The left side of a driverless stacker's body needs a skin that ties leg and front wall together and carries the charging contacts. Taking x to the rear from the load axle and z up from the ground, it stands on the leg's top at z = 200, where the leg ends at x = 1,310; the floor plate meets its inner face from x = 850 to 1,310 at z 200 to 225, and the front wall at x 850 to 858 up to z = 898; a rear skirt, z 50 to 255, starts inside it at x = 1,316, and a plastic deck cover, ending at x = 1,297, hangs inside it with its lower edge at z = 900, followed from x = 1,298 by a plastic rear cover, also inside it, with its lower edge at z = 257. The charging unit, 190 x 205 mm and centred at x = 945, z = 400, takes four M6 screws at 150 x 170 mm and has live terminals behind it within 92 x 102 mm; 300 flanks a year face knocks from passing pallets.

I cut the flank from 7.94 mm S355 plate. That is thick enough to weld to the leg and front wall, to shrug off a pallet corner and to hold M6 threads without nuts, which nobody could reach once the body is closed.

The outline follows its neighbours. It stands on the leg from x = 690. Behind the leg's end a tail runs down to z = 52 and back to x = 1,360, so it overlaps the skirt by 44 mm. The top edge rises to about 1,000 mm and hides the deck cover's lower edge. Its two upper corners are rounded, since people walk past; the tail's lower corner is square, but lies behind the bumper's rail, which runs 45 mm farther out.

Behind the charging unit is a window of 110 x 120 mm with 10 mm corners. It leaves 9 mm of air between the live terminals and the steel all round, and still lies inside the four screw holes. Everything is flat, so one laser program cuts outline, window and tapping holes together.

The model, in OpenSCAD:

```openscad
// Left flank, drawn lying flat: x runs to the rear from the load axle, y up from the ground, and the thickness outward from the inner face at z = 0.

$fn = 96;

T8 = 7.94;
SIDES = [-1, 1];
LEG_H = 150;
LEG_LOW = 50;
LEG_END = 1310;
LEG_TOP = LEG_LOW + LEG_H;
FLANK_FRONT = 690;
FLANK_REAR = 1360;
CHARGE_AT = [945, 400];
CHARGE_SCREWS = [150, 170];
ARC_STEPS = 24;  // facets in each rounded corner

function unit(v) = v / norm(v);
function xy(c) = [c[0], c[1]];

// The arc of radius r that rounds corner c between its neighbours p and n.
function arc(p, c, n, r) =
    let (
        u = unit(p - c),
        v = unit(n - c),
        half = acos(u * v) / 2,
        centre = c + unit(u + v) * r / sin(half),
        start = c + u * r / tan(half) - centre,
        a = atan2(start[1], start[0]),
        turn = sign(u[1] * v[0] - u[0] * v[1]) * (180 - 2 * half)
    )
    [for (i = [0 : ARC_STEPS])
        centre + r * [cos(a + turn * i / ARC_STEPS), sin(a + turn * i / ARC_STEPS)]];

// A closed outline; a corner's third number rounds it.
module outline(corners) {
    n = len(corners);
    polygon([
        for (i = [0 : n - 1])
            let (c = corners[i])
            each len(c) > 2
                ? arc(xy(corners[(i + n - 1) % n]), xy(c), xy(corners[(i + 1) % n]), c[2])
                : [c]
    ]);
}

module oblong(x0, x1, y0, y1, r) {
    outline([[x0, y0, r], [x1, y0, r], [x1, y1, r], [x0, y1, r]]);
}

module grid(w, h, x = 0, y = 0) {
    for (a = SIDES, b = SIDES)
        translate([x + a * w / 2, y + b * h / 2])
            children();
}

module flank() {
    outline([
        [FLANK_FRONT, LEG_TOP],
        [LEG_END, LEG_TOP],
        [LEG_END, LEG_LOW + 2],
        [FLANK_REAR, LEG_LOW + 2],
        [FLANK_REAR, 620, 4000],
        [1340, 1012, 85],
        [797, 945, 50],
        [708, 540, 2000]
    ]);
}

x = CHARGE_AT[0];
z = CHARGE_AT[1];

linear_extrude(T8)
    difference() {
        flank();
        oblong(x - 55, x + 55, z - 60, z + 60, 10);  // behind the charging plate
        grid(CHARGE_SCREWS[0], CHARGE_SCREWS[1], x, z)
            circle(d = 6);
    }
```
